- Lower half of a spraying drone's central body. It holds four arms, four legs and the power board.
- Datum: hub centre, with z = 0 in the plane of the arms' axes.
- Arm roots: 43 mm across, at 45°, 135°, 225° and 315°, from radius 119 to 198. An upper shell clamps each with four M4 screws at radius 128 and 176, 29 mm to either side.
- Leg sockets: flat seats at z -33, M4 screws at x ±57.5 and ±92.5, y ±133.5 and ±162.
- Board: 120 x 96 mm, underside at z -23, M3 screws at (±54, ±42).
- Leads pass down through 22 mm grommets at (20, 126) and (-32, ±126). A barometer inside needs outside air.
- A battery below reaches z -54 while it is changed.
- Loads: 216 N up on each arm, 800 mm out; 379 N up a leg on landing. In flight a tank with 16 kg of liquid and a 6.1 kg battery hang from the legs.
- Rain and spray outside; 2,000 a year. Foam tape on the rim, 1.5 mm thick, closes the seam to the upper shell, and an 18 mm water-repellent mesh, glued inside, covers the barometer's air hole.

The arms set the structure. Full thrust gives 216 x (800 - 176) = 135 N m, and over saddles 48 mm apart that is 2.8 kN on the inner one. A flat floor can't take that, so each root lies in a box of ribs: two along it and several across, cut to its diameter.

Glass-filled nylon, moulded, forms these ribs, the bosses and a 2.5 mm wall in one piece. Everything draws along z, with 1.5° on the upper band and 0.8 mm radii inside the cells.

The rim stops 0.5 mm below the arms' plane, so the shells squeeze the roots before they meet. The clamp bosses are hollow from below: sleeve nuts bear on their floors, so the arms pull on no insert. The legs do hang on inserts, sixteen of them: even the whole thrust, 4 x 216 = 864 N, is only 54 N on each on average.

The floor is flat at z -33 between x ±99 for the leg sockets, and one screw boss of each is tied to an arm's ribs. A 10 mm hole underneath lets the barometer breathe.

The part in CadQuery (millimetres):

```python
"""Hub tub."""

import math
import cadquery as cq

ARM_ANGLES = (45, 135, 225, 315)  # rear far, front far, front near, rear near
DRAFT = 1.5
RIB_DRAFT = 0.7
COVE = 0.8  # radius in the mouldings' inside corners, at the roots of walls, ribs and bosses
SIDES = (1, -1)
HUB_END, HUB_FLANK = 193, 188  # half length; half width
HUB_PLAN = [(HUB_END, -84), (HUB_END, 84), (97, 180), (-16, HUB_FLANK), (-97, 180), (-HUB_END, 84), (-HUB_END, -84), (-97, -180), (-16, -HUB_FLANK), (97, -180)]
HUB_WALL, HUB_RIB, HUB_SLOPE = 2.5, 1.6, 15
HUB_BAND = -4
HUB_FLOOR = -33
HUB_PAN = -43
CHANNEL_X = 99
GILLS = (-20, -8, 4, 16, 28, 40)  # ribs under each arm
ROOT_D = 43
ROOT_FROM = 119
RING_TO = 216
SADDLES = (128, 176)
CLAMP_Y = 29
LOCATOR_R = 154
HUB_GAP = 0.5
WELL_FLOOR, WELL_D, WELL_WALL = 6, 12.6, 1.9  # seats of the clamp's washers above, and of its sleeve nuts below
SLEEVE_NUT = (6, 2 * WELL_FLOOR - 0.2, 12, 2)
BAY_Y, BAY_RIB_X, BAY_RIB_TOP = 102.5, 57.5, -21
NOOK = [(100, 145), (104, 145), (112, 153), (100, 165)]  # between the channel's step, the wall and a clamp boss, the floor runs on
NOOK_CORE, NOOK_CORE_D = (103.7, 155.7), 3.6  # a pin cores the nook out
PDB_HOLES = (54, 42)
PDB_Z = -23
GROMMETS, GROMMET_D = ((20, 126), (-32, 126), (-32, -126)), 22  # battery leads; pump; sensors
BREATHER_AT = (0, -66)
BREATHER_HOLE = 10
EARS = (200, 45)
SOCKET_HOLES = [(x, y) for x in (-17.5, 17.5) for y in (133.5, 162)]  # from the leg's plane and the centre line
LEG_X = 75


def rod(a, b, d, d_end=None):
    """A cylinder, or a cone, from a to b."""
    a = cq.Vector(a)
    way = cq.Vector(b) - a
    if d_end in (None, d):
        return cq.Solid.makeCylinder(d / 2, way.Length, a, way)
    return cq.Solid.makeCone(d / 2, d_end / 2, way.Length, a, way)


def lean(height, draft):
    return abs(height) * math.tan(math.radians(draft))


def post(x, y, z0, z1, d, draft=0):
    """An upright round, d across at z0, that narrows toward z1."""
    return rod((x, y, z0), (x, y, z1), d, d - 2 * lean(z1 - z0, draft))


def inset(points, by):
    """An anticlockwise polygon with its sides moved inward."""
    out = []
    for a, b, c in zip(points[-1:] + points, points, points[1:] + points[:1]):
        n, m = (cq.Vector(p[1] - q[1], q[0] - p[0]).normalized() for p, q in ((a, b), (b, c)))
        out.append((cq.Vector(b) + (n + m) * (by / (1 + n.dot(m)))).toTuple()[:2])
    return out


def prism(points, z0, z1, draft=0):
    """An anticlockwise polygon at z0 that narrows toward z1."""
    low = [(*p, z0) for p in points]
    high = [(*p, z1) for p in inset(points, lean(z1 - z0, draft))]
    sides = [[low[k - 1], low[k], high[k], high[k - 1]] for k in range(len(low))]
    faces = [cq.Face.makeFromWires(cq.Wire.makePolygon(ring, close=True)) for ring in [low, high] + sides]
    return cq.Solid.makeSolid(cq.Shell.makeShell(faces))


def rib(a, b, root, tip, t, draft=RIB_DRAFT):
    """A rib from a to b, t thick at its tip."""
    a, b = cq.Vector(a), cq.Vector(b)
    side = cq.Vector(a.y - b.y, b.x - a.x).normalized() * (t / 2)
    return prism([p.toTuple()[:2] for p in (a - side, b - side, b + side, a + side)], tip, root, -draft)


def cut(body, *tools):
    return body.cut(cq.Workplane().newObject(list(tools)))


def creases(solid):
    """Its sharp outside edges, but for those on z = 0."""
    edges = []
    for edge in solid.Edges():
        middle = edge.positionAt(0.5)
        faces = edge.ancestors(solid, "Face").Faces()
        if abs(middle.z) < 0.01 or len(faces) != 2:
            continue
        a, b = (face.normalAt(middle).normalized() for face in faces)
        # beside an outside edge, a step out of one face and back along the other is clear of the solid
        if a.cross(b).Length > 0.5 and not solid.isInside(middle + (a - b) * 0.01):
            edges.append(edge)
    return edges


def coved(room, r=COVE):
    """Each cell of a room that is open on z = 0, with its corners rounded."""
    return [cell.fillet(r, creases(cell)) for cell in room.solids().vals()]


def corners(x, y):
    return [(sx * x, sy * y) for sx in SIDES for sy in SIDES]


def turned(shapes, angles):
    return [s.rotate(cq.Vector(0, 0, 0), cq.Vector(0, 0, 1), a) for a in angles for s in shapes]


def tub_form(wall=0):
    """The tub's outside; with a wall, the room inside it."""
    rim = inset(HUB_PLAN, wall / math.cos(math.radians(HUB_SLOPE)))
    x = CHANNEL_X + wall
    channel = prism([(-x, -250), (x, -250), (x, 250), (-x, 250)], HUB_FLOOR + wall, HUB_PAN - 5, -HUB_SLOPE)
    return (
        cq.Workplane(obj=prism(rim, 0, HUB_BAND, DRAFT))
        .union(prism(inset(rim, lean(HUB_BAND, DRAFT)), HUB_BAND, HUB_PAN + wall, HUB_SLOPE))
        .cut(channel)
    )


def root_seats():
    """Where the arm roots lie, and the smaller way for the leads through their stop."""
    return turned([rod((ROOT_FROM, 0, 0), (RING_TO, 0, 0), ROOT_D), rod((ROOT_FROM - 8, 0, 0), (ROOT_FROM, 0, 0), 35)], ARM_ANGLES)


def saddle_ribs(root, tip):
    """The box of ribs in which one arm root lies."""
    stop = ROOT_FROM - 1.6
    sides = [rib((SADDLES[0], s * CLAMP_Y), (RING_TO, s * CLAMP_Y), root, tip, HUB_RIB) for s in SIDES]
    return sides + [rib((x, -y), (x, y), root, tip, 2.2) for x, y in ((stop, ROOT_D / 2), *[(x, CLAMP_Y) for x in (*SADDLES, LOCATOR_R)])]


def bay_ribs(root, tip):
    """Ribs between the arm roots."""
    ribs = [rib((-62, s * BAY_Y), (62, s * BAY_Y), root, tip, HUB_RIB) for s in SIDES]
    ribs += [rib((x, s * BAY_Y), (x, s * 200), root, tip, HUB_RIB) for s in SIDES for x in (-BAY_RIB_X, -8, BAY_RIB_X)]
    ribs += [rib((s * BAY_Y, -62), (s * BAY_Y, 62), root, tip, HUB_RIB) for s in SIDES]
    return ribs + [rib((s * BAY_Y, y), (s * 200, y), root, tip, HUB_RIB) for s in SIDES for y in (-EARS[1], 0, EARS[1])]


def clamp_spots():
    turns = [cq.Location(cq.Vector(0, 0, 0), cq.Vector(0, 0, 1), a) for a in ARM_ANGLES]
    return [(turn * cq.Location(cq.Vector(x, s * CLAMP_Y, 0))).toTuple()[0][:2] for turn in turns for x in SADDLES for s in SIDES]


def socket_spots():
    return [(sx * LEG_X + x, sy * y) for sx, sy in corners(1, 1) for x, y in SOCKET_HOLES]


def clamp_cores():
    """The wells under the tub's clamp bosses, for the sleeve nuts."""
    return [post(x, y, -WELL_FLOOR, HUB_PAN - 1, WELL_D, -RIB_DRAFT) for x, y in clamp_spots()]


def socket_cores():
    return [post(x, y, HUB_FLOOR - 1, HUB_FLOOR + 10, 5) for x, y in socket_spots()]


def make_hub_tub():
    floor = HUB_FLOOR + HUB_WALL

    # ribs and bosses
    room = tub_form(HUB_WALL)
    room = cut(room, *turned(saddle_ribs(HUB_PAN, 0), ARM_ANGLES), *bay_ribs(HUB_PAN, BAY_RIB_TOP))
    room = cut(
        room,
        *[post(x, y, 0, HUB_PAN, WELL_D + 2 * WELL_WALL, -RIB_DRAFT) for x, y in clamp_spots()],
        *[post(x, y, HUB_FLOOR + 12, HUB_FLOOR, 9, -1) for x, y in socket_spots()],
        *[post(x, y, PDB_Z, HUB_FLOOR, 7.5, -1) for x, y in corners(*PDB_HOLES)],
    )
    for sx, sy in corners(1, 1):  # the nook, and a tie from the leg socket's boss to the saddle's rib
        boss = cq.Vector(sx * (LEG_X + SOCKET_HOLES[2][0]), sy * SOCKET_HOLES[2][1])
        room = cut(
            room,
            prism([(sx * x, sy * y) for x, y in NOOK][::sx * sy], floor, HUB_PAN),
            rib(boss, boss - cq.Vector(sx, sy) * 4.2, HUB_FLOOR, HUB_FLOOR + 12, 7, 1),
        )

    gills = []
    for angle, side in zip(ARM_ANGLES, SIDES * 2):
        gills += turned([rib((184, side * y), (190.5, side * y), -15, HUB_PAN + 1, 2.4, DRAFT) for y in GILLS], [angle])
    tub = tub_form().union(cq.Workplane().newObject(gills))
    tub = cut(tub, *coved(room))
    tub = cut(tub, *root_seats(), *[post(x, y, floor + COVE, HUB_PAN + 3.5, NOOK_CORE_D, 3) for x, y in corners(*NOOK_CORE)])
    tub = cut(
        tub,
        *clamp_cores(),
        *socket_cores(),
        *[post(x, y, 0, -WELL_FLOOR, SLEEVE_NUT[0]) for x, y in clamp_spots()],
        *[post(x, y, PDB_Z, floor, 4) for x, y in corners(*PDB_HOLES)],
        *[post(x, y, HUB_FLOOR - 1, floor + 1, GROMMET_D) for x, y in GROMMETS],
        post(*BREATHER_AT, HUB_FLOOR - 1, floor + 1, BREATHER_HOLE),
    )
    return tub.cut(cq.Workplane("XY", origin=(0, 0, -HUB_GAP)).rect(500, 500).extrude(10))


result = make_hub_tub()
```
